People who handle a submersible drone take this key out to make it safe; with the key in, its 6 × 6 mm magnet closes a reed switch behind the hull wall. From the seat's face, the M10 × 1.5 stainless thread runs from 3 to 13 mm deep, the hole is blind at 13.6 mm, and the upright reed switch stands 21 mm deep, its middle 8 mm above the key's axis. A 10 × 2 mm O-ring sits in a recess 14.8 mm across and 1.5 mm deep. The key must stay put under rotor vibration, stand 0.6 MPa of seawater and keep its magnet dry; twelve a year.

The magnet has to come as near the switch as the blind hole allows, so it sits in the tip of a 13 mm shank. Its end is then about 8.6 mm short of the reed's depth. Acetal doesn't disturb the field or corrode, and it can be staked hot: a collar on the tip is formed into a 0.6 mm lip over the magnet. The pocket is 6.1 mm across.

The 17 mm head covers the 14.8 mm recess and squeezes the O-ring, which is to keep water from the magnet. The ring's friction also stops the key from working loose. Water adds up to 0.6 × π/4 × 14.8² = 103 N toward the seat.

A 3 mm relief behind the thread lets the head bear flat, and a coin turns it by a 2 mm slot.

The relief can't lie right behind the head. Its neck is 10 − 1.5 × 1.5 = 7.75 mm thick, which would leave 1.1 mm all round inside the O-ring's bore, so seawater could push the ring inward off its seat and reach the magnet. A plain 10 mm collar under the head, as long as the recess is deep, therefore backs the ring, and the relief lies between 1.5 and 4.5 mm below the head; 8.5 mm of thread remain.

The part in build123d (millimetres):

```python
"""Arming key."""

from build123d import *

PORT_THREAD = 10
PORT_PITCH = 1.5
KEY_HEAD_D = 17
KEY_HEAD_H = 4
KEY_L = 13
KEY_MAGNET_L = 6
MAGNET_SEAT_D = 6.1
KEY_LIP = 0.6                                   # hot-staked over the magnet
KEY_COLLAR = 1.5                                # backs the O-ring over the full depth of its recess
SLOT_W, SLOT_H, PLUG_EDGE = 2, 1.5, 0.8         # coin slot
UP = (Align.CENTER, Align.CENTER, Align.MIN)
DOWN = (Align.CENTER, Align.CENTER, Align.MAX)


def ring(inner_d, outer_d):
    with BuildSketch() as face:
        Circle(outer_d / 2)
        Circle(inner_d / 2, mode=Mode.SUBTRACT)
    return face.sketch


def relief_of(thread, pitch):
    """Diameter and width of the relief behind a plug's thread."""
    return thread - 1.5 * pitch, 2 * pitch


def screw_plug(head_d, head_h, thread, pitch, length, collar):
    """A coin-slotted plug: its head bears on z = 0, its thread points down; a plain collar parts head and relief."""
    relief_d, relief_w = relief_of(thread, pitch)
    with BuildPart() as plug:
        Cylinder(head_d / 2, head_h, align=UP)
        Cylinder(thread / 2, length, align=DOWN)
        chamfer([plug.edges().sort_by(Axis.Z)[k] for k in (0, -1)], PLUG_EDGE)
        with BuildSketch(Plane.XY.offset(-collar)):
            add(ring(relief_d, head_d))
        extrude(amount=-relief_w, mode=Mode.SUBTRACT)
        with Locations((0, 0, head_h)):
            Box(2 * head_d, SLOT_W, SLOT_H, align=DOWN, mode=Mode.SUBTRACT)
    return plug.part


with BuildPart() as key:
    add(screw_plug(KEY_HEAD_D, KEY_HEAD_H, PORT_THREAD, PORT_PITCH, KEY_L, KEY_COLLAR))
    with Locations((0, 0, -KEY_L)):
        Cylinder(MAGNET_SEAT_D / 2 - KEY_LIP, KEY_LIP, align=UP, mode=Mode.SUBTRACT)
    with Locations((0, 0, KEY_LIP - KEY_L)):
        Cylinder(MAGNET_SEAT_D / 2, KEY_MAGNET_L, align=UP, mode=Mode.SUBTRACT)

result = key.part
```
